Two places on a drone helicopter need the same distance piece: between the side plates of the tail gearbox, and between the lower ends of two boom stays.

- Length between the faces it separates: 36 mm in both places.
- Held at each end by an M3 screw, which enters 5 mm in the gearbox and 6 mm at the stays. Each clamps with about 1 kN.
- In the gearbox, a gear 26.1 mm across turns on an axis 20 mm from the post's own.
- At the stays, a hard landing puts up to 200 N across each end, 10 mm inside the frame side that carries the screw.
- There each face bears on the stay's PA12 eye, 4 mm thick with a 3.4 mm hole; a metal spacer 6 mm across presses on the eye's other side.
- Outdoor use, -10 to 40 °C.
- 120 a year in all.

Length is what matters, because it sets how far apart the gearbox plates and their bearings stand. The post is turned from 6061-T6 bar and faced to 36 mm.

The diameter is 8 mm. The gear reaches to 6.9 mm from the post's axis, so 2.9 mm of air remains. At the stays, 200 N on a 10 mm lever tries to tilt the joint with 2 N m. Between hard faces, a 1 kN clamp on a face of 3.7 mm radius, inside its chamfer, tips over the rim only at 3.7 N m, though one side begins to gape at about 1.1 N m; a 4 mm post, with 1.7 mm, would already tip at 1.7 N m.

Both ends are tapped M3, 7.5 mm deep, which takes the longer screw with 1.5 mm to spare. Solid metal stays between the two threads. Around them each face has 36 mm² left, which carries the clamping force at 28 MPa. The aluminium bears that easily, but the stays' eyes do not keep the clamp: under their 6 mm spacers the PA12 takes 52 MPa and creeps, so the joint slackens and can tilt in a hard landing. Before the stays are fitted, each eye must be bored to 6 mm for a metal sleeve, 6 mm outside, 3.2 mm inside and 4 mm long, which carries the clamp; on its 3 mm radius the joint tips at 3 N m, above the 2 N m. The bored eye would slide off over a 6 mm spacer, so the spacers there must be changed for metal ones 8 mm across, 3.2 mm inside and 8 mm long, which hold it with a 1 mm shoulder. The 0.3 mm chamfers keep burrs off the faces.

CAD program (CadQuery, mm):

```python
"""Spacer post."""

import cadquery as cq

PITCH = 0.5  # ISO coarse thread, M3
CASE_HALF = 18


def tap(part, face, d, depth):
    """A blind thread, its core drilled two pitches deeper."""
    return (
        part.faces(face)
        .workplane(origin=(0, 0, 0))
        .hole(d, depth)
        .faces(face)
        .workplane(origin=(0, 0, 0))
        .hole(d - PITCH, depth + 2 * PITCH)
    )


def make_spacer_post():
    """Between the tail plates, and between the roots of the stays."""
    post = cq.Workplane("XY").cylinder(2 * CASE_HALF, 4).faces("|Z").edges().chamfer(0.3)
    for face in ("<Z", ">Z"):
        post = tap(post, face, 3, 7.5)
    return post


result = make_spacer_post()
```
